This tray is the chassis of a window robot held on by suction. Datum: glass at Z 0, X along the body, origin midway between two pads.

- Pad axes at X ±74. Each has a bush 12 mm across and 7 long, its 17 × 1.5 mm flange (flats 15 apart) facing the glass at Z 16.6. Suction pushes it up with 32 N.
- Per pad, a worm along Y, 27 mm inboard at Z 30, in two 9 × 4 mm bearings 16 mm and 13.5 mm either side of the pad's axis; thrust 78 N. Its greased wheel is 48.4 mm across.
- Per pad, a motor 27.7 × 38 mm along Y, 21 mm inboard at Z 38. Its face is 23.5 mm from the pad's axis, towards +Y at X −74 and towards −Y at X 74. It drives a 16 mm spur gear on the worm's end, 16.6 to 20.4 mm from that axis on the same side.
- A cover closes drives and air duct at Z 30; the fan's inlet is central.
- The shell meets it at Z 34: ends of 72 mm radius, 148 apart.
- Towards the glass, a rubber seal of 99.6 mm bore round each pad's axis, and a window 51 × 10.3 × 1.2 mm at Y 62.15. Inside, a battery 53 × 29 × 29 mm at X −70, Y −44.5, and a sensor board at Z 32 on two screws at X ±24.5, Y 60.
- A 3.4 mm rope pulls outward at one end with 470 N.
- Damp air; 50,000 a year.

One ABS moulding seats both drives, so bush, worm bearings and motor take their places from the same tool. It draws straight: the cavity forms the underside, and the parting runs round the top of the rim.

The floor is 2 mm thick. On it stand round pockets of 25 mm radius, which keep the grease round each 48.4 mm wheel, and ribs with open half-seats, so bearings and motors are laid in from above. A cross-shaped wall makes the duct from the pads' air ports to the middle.

Each bush presses into its boss with 0.08 mm of interference, and two lugs beside its flats stop it turning. Suction pushes its flange against the boss, not out of it.

The rope runs under a bar 8 mm deep, through a 4.2 mm hole. With about 3.3 mm of plastic outside the hole, 470 N makes 470 / (2 × 3.3 × 8) = 9 MPa in shear. Two gussets carry the pull into floor and pocket. Six deep wells take the shell's screws from below.

The model, in CadQuery:

```python
"""Base."""

import math
import cadquery as cq

WALL, THIN, DRAFT = 2, 1.8, 1
BOSS_D, PILOT_D, CLEAR_D = 6.2, 2.3, 3.2  # for 2.9 mm tapping screws
PRESS = 0.08
PITCH = 148
AXIS = PITCH / 2
HUB_TOP = 15
SEAL_R = (49.8, 52.4)
BASE_Z, FLOOR, SEAM, TONGUE = 22, 24, 34, 36.5
RIM_R, RIM_FLARE, BEAD_R, BEAD_H = 71.3, 8, 67.7, 0.8
PLINTH = (37, 90)
WELL_D, WAIST_WELL = 6.4, 56.5
WELL_TOP = 47
WELL_R = 60.5
WELL_ANGLE = 50
WELLS = [(0, side * WAIST_WELL) for side in (1, -1)] + [
    (end * (AXIS + WELL_R * math.cos(math.radians(WELL_ANGLE))), side * WELL_R * math.sin(math.radians(WELL_ANGLE)))
    for end in (1, -1) for side in (1, -1)]
EYE_X, EYE_D, EYE_Z, EYE_BOSS, GUSSET_Y = -139.3, 4.2, 26, 5.4, 4.2  # rope eye
STRIP, STRIP_Y, PANE_T = (51, 10.3), 62.15, 1.2
STRIP_EYES = ((15.5, 4), (6.5, 4), (-10, 6.4))  # two lights and the infrared receiver: X, diameter
DUCT, DUCT_ARM, DUCT_TOP, GASKET_T = (72, 41), (37, 94), 29, 1.5
WORM_X = 27
WORM_Z = 30
MOTOR_X, MOTOR_Z = 21, 38
WORM_END = -20
BEARING_OD = 9
BEARING_W = 4
TAIL_Y = -16
FRONT_Y = 13.5
SEAT_PLAY = 0.1
POCKET_R, TUNNEL_R, SPUR_ROOM_R, SPUR_ROOM = 25, 5.8, 8.7, (15.3, 21.2)
BUSH_D = 12
FLANGE_FLATS = 15
FLANGE_T = 1.5
WASHER_T = 1.6
LOWER_BUSH = HUB_TOP + WASHER_T
CAN_D = 27.7
CAN_L = 38
CAN_Y, CRADLES = 23.5, (28, 47)
COVER_Z = WORM_Z
DECK = 31.8
DRIVE_SCREWS = ((-1, 36), (-22.5, 22.5), (-22.5, -22.5))
FAN_SCREWS = ((31.5, 27.5), (-25.5, 33), (-31.5, -27.5), (25.5, -33))
DOWELS = ((32, 42), (-32, -42))
AMBIENT_NIPPLE = (48, 56)
NIPPLE_H = 6.2
SHELL_R = 72
RECESS_W = 14
SENSOR_Z = 32
SENSOR_Y = 60
SENSOR_POSTS = ((24.5, SENSOR_Y), (-24.5, SENSOR_Y))
BATTERY = (53, 29, 29)
BATTERY_AT = (-70, -44.5)
FORKS, FORK_Y = (34, 60), 65.3  # guides of the far motor's leads


def tan(degrees):
    return math.tan(math.radians(degrees))


def both_drives(points):
    """Points of one drive, as points of the robot for both."""
    return [(x - AXIS, y) for x, y in points] + [(AXIS - x, -y) for x, y in points]


def at_drives(body):
    """A body of one drive, placed at both."""
    far = body.rotate((0, 0, 0), (0, 0, 1), 180).translate((AXIS, 0, 0))
    return body.translate((-AXIS, 0, 0)).union(far)


def disc(d, z0, z1, at=((0, 0),)):
    """Plain cylinders between two heights."""
    return cq.Workplane(origin=(0, 0, z0)).pushPoints(at).circle(d / 2).extrude(z1 - z0)


def peg(d, root, tip, at=((0, 0),), draft=DRAFT):
    """Drafted posts or core pins, d across at the tip."""
    height = abs(tip - root)
    way = cq.Vector(0, 0, 1 if tip > root else -1)
    cones = [cq.Solid.makeCone(d / 2 + height * tan(draft), d / 2, height, cq.Vector(x, y, root), way) for x, y in at]
    return cq.Workplane(obj=cq.Compound.makeCompound(cones))


def pilot(mouth, floor, at):
    """Cored holes for the tapping screws."""
    return peg(PILOT_D - 2 * abs(floor - mouth) * tan(0.6), mouth, floor, at, 0.6)


def drafted(sketch, root, tip, draft=DRAFT):
    """A prism with the sketch's size at its root, which narrows towards its tip."""
    return sketch.extrude(tip - root, taper=draft).translate((0, 0, root))


def pad(length, width, x=0, y=0, corner=0):
    sketch = cq.Sketch().push([(x, y)]).rect(length, width).reset()
    if corner:
        sketch = sketch.vertices().fillet(corner).reset()
    return cq.Workplane().placeSketch(sketch)


def stadium(r, length=PITCH, x=0):
    return cq.Workplane().center(x, 0).slot2D(length + 2 * r, 2 * r)


def along_y(d, y0, y1, axis=(WORM_X, WORM_Z)):
    """A cylinder on the worm's axis, or on one beside it."""
    return cq.Workplane("XZ", origin=(axis[0], y1, axis[1])).circle(d / 2).extrude(y1 - y0)


def between(width, y0, y1, x=WORM_X):
    return pad(width, y1 - y0, x, (y0 + y1) / 2)


def bearing_ribs():
    """The ribs that carry the worm's bearings, half in the base and half in the cover; those at the tail take the thrust both ways."""
    width = 2 * TUNNEL_R + 1
    ribs = drafted(between(width, TAIL_Y - 3.6, TAIL_Y - 0.8), FLOOR, WORM_Z, 0.6)
    for y0, y1 in ((TAIL_Y + 0.8, TAIL_Y + 3.6), (FRONT_Y - 1, SPUR_ROOM[0] + 0.1)):
        ribs = ribs.union(drafted(between(width, y0, y1), FLOOR, WORM_Z, 0.6))
    half = (BEARING_W + SEAT_PLAY) / 2
    for y in (TAIL_Y, FRONT_Y):
        ribs = ribs.cut(along_y(BEARING_OD + SEAT_PLAY, y - half, y + half, (WORM_X, WORM_Z + SEAT_PLAY / 2)))
        ribs = ribs.cut(drafted(pad(BEARING_OD + 0.9, BEARING_W + 0.9, WORM_X, y), WORM_Z, WORM_Z - 1, 25))  # lead-in
    return ribs.cut(along_y(BEARING_OD - 1.2, TAIL_Y - BEARING_W, TAIL_Y + BEARING_W))


def nipple(body, z, at):
    """For a tube of 2.5 mm bore, on a wall whose top is at z."""
    return body.union(peg(2.8, z, z + NIPPLE_H, [at], 3)).cut(peg(1.2, z - WALL, z + NIPPLE_H, [at]))


def bush_lugs(root, foot):
    """Two lugs on a boss, beside the flats of the bush's flange, so that it can't turn in its seat."""
    flange = cq.Workplane(origin=(0, 0, foot)).rect(6, FLANGE_FLATS + 0.3).extrude(FLANGE_T)
    return drafted(pad(5, FLANGE_FLATS + 3.4), root, foot + 0.4).cut(flange)


def duct(grow):
    """The duct's wall line, grown outward: a cross from port to port under the fan."""
    outline = (
        cq.Sketch()
        .rect(DUCT[0] + 2 * grow, DUCT[1] + 2 * grow)
        .rect(DUCT_ARM[0] + 2 * grow, DUCT_ARM[1] + 2 * grow)
        .clean()
        .vertices("not (>X or <X or >Y or <Y)").fillet(4 - grow)
        .reset()
        .vertices(">X or <X or >Y or <Y").fillet(5 + grow)
        .reset()
    )
    return cq.Workplane().placeSketch(outline)


def strip(grow, height):
    """The window's pane, round the well at the waist."""
    pane = pad(STRIP[0] + 2 * grow, STRIP[1] + 2 * grow, 0, STRIP_Y, 2).extrude(height)
    return pane.cut(disc(2 * (WELL_D / 2 + 1.8 - grow), 0, height, [(0, WAIST_WELL)]))


def drive_seats():
    """What stands on the base's floor for one drive."""
    # The wall that keeps the grease round wheel, worm and spur gear
    seats = (
        peg(2 * (POCKET_R + THIN), FLOOR, COVER_Z)
        .union(drafted(between(2 * (TUNNEL_R + THIN), WORM_END - 1.1 - THIN, SPUR_ROOM[0]), FLOOR, COVER_Z))
        .union(drafted(between(2 * (SPUR_ROOM_R + THIN), SPUR_ROOM[0] - THIN, CAN_Y - SEAT_PLAY), FLOOR, COVER_Z, 0.6))
        .cut(drafted(between(2 * TUNNEL_R, WORM_END - 1.1, SPUR_ROOM[0] + 1), COVER_Z, FLOOR))
        .union(bearing_ribs())
        .cut(drafted(between(2 * SPUR_ROOM_R, *SPUR_ROOM), COVER_Z, FLOOR))
        .cut(peg(2 * POCKET_R, COVER_Z, FLOOR))
    )
    # The motor's cradles, end stop and key
    for y in CRADLES:
        seats = seats.union(drafted(pad(CAN_D - 1, THIN, MOTOR_X, y), FLOOR, COVER_Z))
    key = cq.Workplane(origin=(MOTOR_X, CAN_Y + CAN_L - 1, FLOOR)).rect(2, 3.6).extrude(2.4)
    return (
        seats
        .union(drafted(pad(14, THIN, MOTOR_X, CAN_Y + CAN_L + 1), FLOOR, COVER_Z))
        .cut(along_y(CAN_D + SEAT_PLAY, CAN_Y - SEAT_PLAY, CAN_Y + CAN_L, (MOTOR_X, MOTOR_Z + SEAT_PLAY / 2)))
        .union(key)
    )


def spur_pit(grow=0):
    """The dip in the floor under the spur gear."""
    top = FLOOR - 1 if grow else WORM_Z - 2
    below = cq.Workplane(origin=(WORM_X, 0, top)).rect(60, 60).extrude(-20)
    return along_y(2 * (SPUR_ROOM_R + grow), SPUR_ROOM[0] + 0.15 - grow, SPUR_ROOM[1] - 0.15 + grow).intersect(below)


def eye_gusset():
    """Leads the rope's pull from the eye into the floor and the gear's pocket."""
    end = -AXIS - POCKET_R - 0.6
    return (
        cq.Workplane("XZ")
        .polyline([(EYE_X, FLOOR), (end, FLOOR), (end, COVER_Z - 1), (end - 7, COVER_Z - 1), (EYE_X + 10, SEAM), (EYE_X, SEAM)])
        .close()
        .extrude(WALL, both=True)
        .intersect(drafted(pad(100, WALL, EYE_X), FLOOR, SEAM, 0.6))
    )


def make_base():
    # Tray with a beaded edge and a tongue for the shell
    base = (
        drafted(stadium(RIM_R), SEAM, BASE_Z - BEAD_H, RIM_FLARE)
        .edges("<Z").fillet(1)
        .cut(drafted(stadium(BEAD_R + 0.3), BASE_Z - BEAD_H, BASE_Z, 20))
        .union(drafted(stadium(SHELL_R - WALL - 0.15), SEAM, TONGUE, 3))
        .cut(drafted(stadium(SHELL_R - WALL - 1.5), TONGUE, FLOOR, 4))
        .faces(cq.selectors.NearestToPointSelector((0, 0, FLOOR))).edges().fillet(1)
    )
    # Stepped plinth between the pads: the floor of the duct
    base = (
        base
        .union(drafted(pad(*PLINTH, corner=5), BASE_Z, BASE_Z - 1.3, 10))
        .union(drafted(pad(PLINTH[0] - 4, PLINTH[1] - 6, corner=3), BASE_Z - 1.3, BASE_Z - 2.7, 20))
        .cut(drafted(pad(PLINTH[0] - 7, PLINTH[1] - 9, corner=3), FLOOR, FLOOR - 2.7, 20))
        .union(drafted(duct(0.9), FLOOR, DUCT_TOP).cut(drafted(duct(-0.8), DUCT_TOP, FLOOR)))
    )
    # Over each pad: the seal's spigot, the bush's boss and the air ports
    axes = both_drives([(0, 0)])
    spigots = disc(2 * SEAL_R[0], BASE_Z - 1.3, BASE_Z, axes).cut(disc(2 * SEAL_R[0] - 2.4, BASE_Z - 1.3, BASE_Z, axes))
    base = base.union(spigots)
    for x, y in both_drives(((44.6, 8.75), (44.6, -8.75))):
        port = pad(10.6, 15.5, x, y, 1.5).extrude(WALL).translate((0, 0, BASE_Z))
        base = base.cut(port.intersect(disc(2 * (SEAL_R[0] - 1.6), BASE_Z, FLOOR, [(math.copysign(AXIS, x), 0)])))
    base = (
        base
        .union(peg(BUSH_D + 2 * WALL, BASE_Z, LOWER_BUSH + FLANGE_T, axes))
        .union(at_drives(bush_lugs(BASE_Z, LOWER_BUSH)))
        .cut(disc(BUSH_D - PRESS, LOWER_BUSH, FLOOR, axes))
        .cut(peg(BUSH_D - PRESS, LOWER_BUSH + FLANGE_T, LOWER_BUSH + FLANGE_T + 0.5, axes, 30))
        .union(at_drives(drive_seats()))
        .union(at_drives(spur_pit(THIN)))
        .cut(at_drives(spur_pit()))
        .cut(duct(2.6).extrude(GASKET_T).translate((0, 0, DUCT_TOP)))  # room for the gasket beside the spur gears
    )
    base = nipple(base, FLOOR, AMBIENT_NIPPLE)
    # Rope eye: the rope lies in a groove under a bar 8 deep
    eye = drafted(stadium(EYE_BOSS, 6, EYE_X - 3), FLOOR, SEAM)
    base = base.union(eye.intersect(drafted(stadium(RIM_R - 1), SEAM, FLOOR, RIM_FLARE)))
    for side in (1, -1):
        base = base.union(eye_gusset().translate((0, side * GUSSET_Y, 0)))
    base = (
        base
        .cut(drafted(stadium(EYE_D / 2 + 0.9, 12, EYE_X - 6), BASE_Z - 1, EYE_Z))
        .cut(peg(EYE_D, EYE_Z, EYE_Z + 0.7, [(EYE_X, 0)], 45))
        .cut(cq.Workplane(origin=(EYE_X, 0, SEAM)).rect(20, RECESS_W + 6).extrude(5))
        .cut(peg(EYE_D, EYE_Z, SEAM, [(EYE_X, 0)]))
    )
    # Screw wells for the shell
    base = (
        base
        .union(peg(WELL_D + 3.4, FLOOR, WELL_TOP, WELLS, 0.7))
        .cut(peg(WELL_D, BASE_Z, WELL_TOP - WALL, WELLS, 0.7))
        .cut(disc(CLEAR_D, WELL_TOP - WALL, WELL_TOP, WELLS))
    )
    # Underside window
    base = base.cut(strip(0.15, PANE_T - 0.3).translate((0, 0, BASE_Z)))
    for x, d in STRIP_EYES:
        base = base.cut(disc(d, BASE_Z, FLOOR, [(x, STRIP_Y)]))
    # Bosses, dowels, wire forks and the battery's fence
    screws = [*both_drives(DRIVE_SCREWS), *FAN_SCREWS]
    base = (
        base
        .union(peg(BOSS_D, FLOOR, COVER_Z, screws))
        .cut(pilot(COVER_Z, BASE_Z + 1.3, screws))
        .union(peg(BOSS_D, FLOOR, SENSOR_Z, SENSOR_POSTS))
        .cut(pilot(SENSOR_Z, BASE_Z + 1.4, SENSOR_POSTS))
        .union(peg(2.8, FLOOR, DECK + 1, DOWELS))
    )
    for x in FORKS:
        slot = drafted(pad(3, 3.7, x, FORK_Y), MOTOR_Z + 1.5, MOTOR_Z - 0.7)
        base = base.union(drafted(pad(THIN, 7.2, x, FORK_Y), FLOOR, MOTOR_Z + 1.5).cut(slot))
    x, y = BATTERY_AT
    for side in (1, -1):
        base = base.union(drafted(pad(1.4, 20, x + side * (BATTERY[0] / 2 + 1), y), FLOOR, COVER_Z - 0.5))
    return base.union(drafted(pad(40, 1.4, x, y - BATTERY[1] / 2 - 0.9), FLOOR, SEAM))


result = make_base()
```
